- Task: one of the two gripping arms of a small electric gripper on a robot. Both are identical and lie face to face.
- Datum: the gripper's front face. Each jaw stands in front of it, from 0.5 to 12.5 mm, and is 16 mm wide.
- Each arm lies on the outer side of its jaw. These two sides are 22 mm apart when open, and each moves 4 mm inward.
- Jaw threads: two M3 through 6 mm, 7 mm from the datum and 8 mm apart.
- Grips parts of up to 0.5 kg, 15 to 20 mm thick and 25 mm wide, whose centre is about 40 mm from the datum. Force 40 N.
- Dry hall, near people's hands.
- 1200 a year.

The arm can be completely flat, so it is laser cut from 8 mm 5052-H32 sheet, drilled, tumbled and anodised. No bend is needed, because the jaws' outer sides already stand further apart than the part is thick.

From the jaw's 16 mm width the outline widens to 30 mm between 30 and 46 mm from the datum, where the part is held, and narrows to a blunt tip at 52 mm. All outline corners have a 3 mm radius, for hands.

With 40 N at the very tip, the section through the two 3.4 mm holes sees 40 × 45 / (9.2 × 8² / 6) = 18 MPa. The thickness serves stiffness: the tip gives only about 0.02 mm beyond the jaw. The load tries to lift the arm off its jaw about the rear edge, 6 mm behind the screws, so each screw takes 40 × 51 / 6 / 2 = 170 N.

The model, in FreeCAD:

```python
"""Claw. The gripper's front face, the datum, is at x = 44, and the arm points to +x; its side on z = 0 lies on the jaw."""

import FreeCAD as App
import Part
from FreeCAD import Vector

CLAW_BODY = (44, 28, 42)
CLAW_THICK = 8
CLEARANCE = {2: 2.4, 2.5: 2.9, 3: 3.4, 4: 4.5, 5: 5.5, 6: 6.6, 8: 9}

CLAW_SCREWS = [(CLAW_BODY[0] + 7, y) for y in (-4, 4)]


def claw_blank():
    half = [(1, 8), (20, 8), (30, 15), (46, 15), (52, 6)]
    points = [Vector(CLAW_BODY[0] + x, y, 0) for x, y in [(x, -y) for x, y in half] + half[::-1]]
    plan = Part.Face(Part.makePolygon(points + points[:1]))
    blank = plan.extrude(Vector(0, 0, CLAW_THICK))
    corners = [e for e in blank.Edges if e.BoundBox.ZLength > CLAW_THICK / 2]
    return blank.makeFillet(3, corners)


def claw_holes():
    return [Part.makeCylinder(CLEARANCE[3] / 2, CLAW_THICK, Vector(x, y, 0)) for x, y in CLAW_SCREWS]


piece = claw_blank().cut(claw_holes())

result = piece
Part.show(result)
```
